Behind the air grille of a camera quadcopter sits a small video transmitter. We need its bracket. Datum: x from the centre line, y rearward, h up from the deck, mm.

The unit bolts to an upright face at y -78.5, centred at h 24, on 25.5 x 25.5 (M1.6) or 20 x 20 (M2). Its back needs air. Two M3 screws come up through the deck at (±15.5, -73) and reach 6 mm above it.

Behind the bracket a loose 6.35 mm steel cross rod slides when the camera's tilt is reset. Its axis runs level at h 4.5 from y -24 to -47.5, up a 30 degree ramp, then upright at y -65 to h 39 (bends R50, R10). The bracket must carry it along the level and the ramp, with up to 25 N. Struts on the rod's ends leave 40 mm between them.

Outdoor use, 300 a year.

One printed piece does both jobs. PA12 powder printing forms the upright face and the curved rod supports together, and a steel rod slides well on nylon.

The face is 39 mm wide, which leaves 0.5 mm to each strut, 43 mm high and 2.5 mm thick. It has both hole patterns, 1.8 mm for M1.6 and 2.2 mm for M2, and a 14 x 30 mm window that lets air reach the unit's back.

On each side a 4 mm wide skid runs back along the deck to y -22.5. Its top follows the rod's path one rod radius below the axis. On the level that leaves only 1.3 mm of nylon, but the deck supports it all the way, so 25 N doesn't bend it. The skids rise into ribs that stiffen the face.

Two posts, 9 mm high, take threaded inserts for the deck screws, as M3 threads cut in nylon wear.

CAD program (build123d, mm):

```python
"""Video bracket."""

from functools import cache
from math import radians, tan
from build123d import *

M2_CLEAR = 2.2
INSERT_HOLE = {2: 3, 3: 4}
PLAY = 0.1
TRACK_H = 4.5
TRACK_Y = -65
RAMP_Y, RAMP_ANGLE, RAMP_R, BEND_R = -47.5, 30, 50, 10
FOOT_ROD_D = 6.35
VIDEO_H, VIDEO_PATTERNS = 24, ((25.5, 1.8), (20, M2_CLEAR))  # DJI O4 air unit, M1.6 and M2
VIDEO_FACE, VIDEO_T, VIDEO_W, VIDEO_TOP, VIDEO_WINDOW = -78.5, 2.5, 39, 43, (14, 30)
SKID_W, SKID_END, BRACKET_POST = 4, -22.5, (15.5, -73)
POST_D = 8


def square(pitch, y=0):
    return [(i * pitch / 2, y + j * pitch / 2) for i in (1, -1) for j in (1, -1)]


def outline(corners):
    """A face from corners (x, y) or (x, y, radius)."""
    area = sum(a[0] * b[1] - a[1] * b[0] for a, b in zip(corners, [*corners[1:], corners[0]]))
    with BuildSketch(mode=Mode.PRIVATE) as face:
        Polygon(*[c[:2] for c in (corners if area > 0 else corners[::-1])], align=None)
        for x, y, *radius in corners:
            if radius and radius[0]:
                fillet(face.vertices().sort_by_distance((x, y, 0))[0], radius[0])
    return face.sketch


def ramp(aside):
    """The ramp's two corners on a line that runs so far under and ahead of the track's middle."""
    low, front, knee = TRACK_H - aside, TRACK_Y - aside, RAMP_Y - aside * tan(radians(RAMP_ANGLE / 2))
    return [(knee, low, RAMP_R + aside), (front, low + (knee - front) * tan(radians(RAMP_ANGLE)), BEND_R + aside)]


@cache
def make_video_bracket():
    rod = FOOT_ROD_D / 2
    with BuildPart() as bracket:
        with BuildSketch(Plane.YZ.offset(VIDEO_W / 2)):
            add(outline([(VIDEO_FACE, 0), (SKID_END, 0), (SKID_END, TRACK_H - rod), *ramp(rod), (TRACK_Y - rod, VIDEO_TOP, 2), (VIDEO_FACE, VIDEO_TOP)]))
        extrude(amount=-SKID_W)
        with BuildSketch():
            with Locations(BRACKET_POST):
                Circle(POST_D / 2 - PLAY)
        extrude(amount=POST_D + 1)
        with Locations(BRACKET_POST):
            Hole(INSERT_HOLE[3] / 2, POST_D - 0.5)
        mirror(about=Plane.YZ)
        with BuildSketch(Plane.XZ.offset(-VIDEO_FACE)):
            Rectangle(VIDEO_W, VIDEO_TOP, align=(Align.CENTER, Align.MIN))
            with Locations((0, VIDEO_H)):
                RectangleRounded(*VIDEO_WINDOW, 3, mode=Mode.SUBTRACT)
            for pitch, d in VIDEO_PATTERNS:
                with Locations(*square(pitch, VIDEO_H)):
                    Circle(d / 2, mode=Mode.SUBTRACT)
        extrude(amount=-VIDEO_T)
    return bracket.part


result = make_video_bracket()
```
